- Hangs one end of a payload rail under a drone's belly.
- Datum: the rail's axis. The flat belly lies 14 mm above it.
- The rail is a carbon tube, 12 mm outside.
- The frame offers an M4 thread behind the belly, 22 mm outboard of the rail's axis.
- Worst load: 80 N straight down, all at this end of the rail.
- The rail must neither turn nor slide.
- Rain and grit, -20 to 55 °C.
- Quantity: 480 a year, four on each aircraft.

The screw stands 22 mm to the side of the rail, so the part is a ring with an ear. All of it can be milled from 10 mm wide aluminium bar as one outline, with only the screw hole drilled across.

The ear is 6 mm thick and lies flat on the belly. At the screw, 80 N makes 80 × 22 = 1,760 N mm. The 4.5 mm hole leaves 5.5 mm of width, with a section modulus of 33 mm³, so the stress is 53 MPa. Aluminium 6061-T6 yields at 276.

The ring is 18 mm across with a bore of 12.1 mm. Its 0.05 mm gap all round takes adhesive, which stops the rail from turning and sliding and does not squeeze a thin carbon tube as a clamp would.

A sloping flank joins ring and ear, with a 3.2 mm fillet beside the screw head's seat. Anodising covers the whole part.

CAD program (CadQuery, mm):

```python
"""Rail hanger. The rail's axis is z, and the belly lies at +y."""

import math
import cadquery as cq

CLEAR = {3: 3.4, 4: 4.5, 5: 5.5}
STANDOFF_AT = (92, 100)
RAIL_D = 12
RAIL_X = 70
RAIL_DROP = 14
RAIL_GLUE = 0.1
HANGER_R = 9
HANGER_T = 10
HANGER_EAR = 6


def polar(r, angle):
    return r * math.cos(math.radians(angle)), r * math.sin(math.radians(angle))


HANGER_SCREW = STANDOFF_AT[0] - RAIL_X

seat = RAIL_DROP - HANGER_EAR
ear = (
    cq.Workplane("XY")
    .polyline([(0, 0), polar(HANGER_R, -45), (seat + HANGER_R * math.sqrt(2) - 7, seat - 7), (HANGER_SCREW - 8, seat), (HANGER_SCREW + 6, seat), (HANGER_SCREW + 6, RAIL_DROP), (RAIL_DROP - HANGER_R, RAIL_DROP), polar(HANGER_R, 135)])
    .close()
    .extrude(HANGER_T / 2, both=True)
    .edges(cq.selectors.NearestToPointSelector((HANGER_SCREW - 8, seat, 0)))
    .fillet(3.2)
)
rail = cq.Workplane("XY").circle((RAIL_D + RAIL_GLUE) / 2).extrude(HANGER_T, both=True)
screw = cq.Workplane("XZ", origin=(HANGER_SCREW, 0, 0)).circle(CLEAR[4] / 2).extrude(2 * RAIL_DROP, both=True)

result = (
    cq.Workplane("XY")
    .circle(HANGER_R)
    .extrude(HANGER_T / 2, both=True)
    .union(ear)
    .cut(rail)
    .cut(screw)
)
```
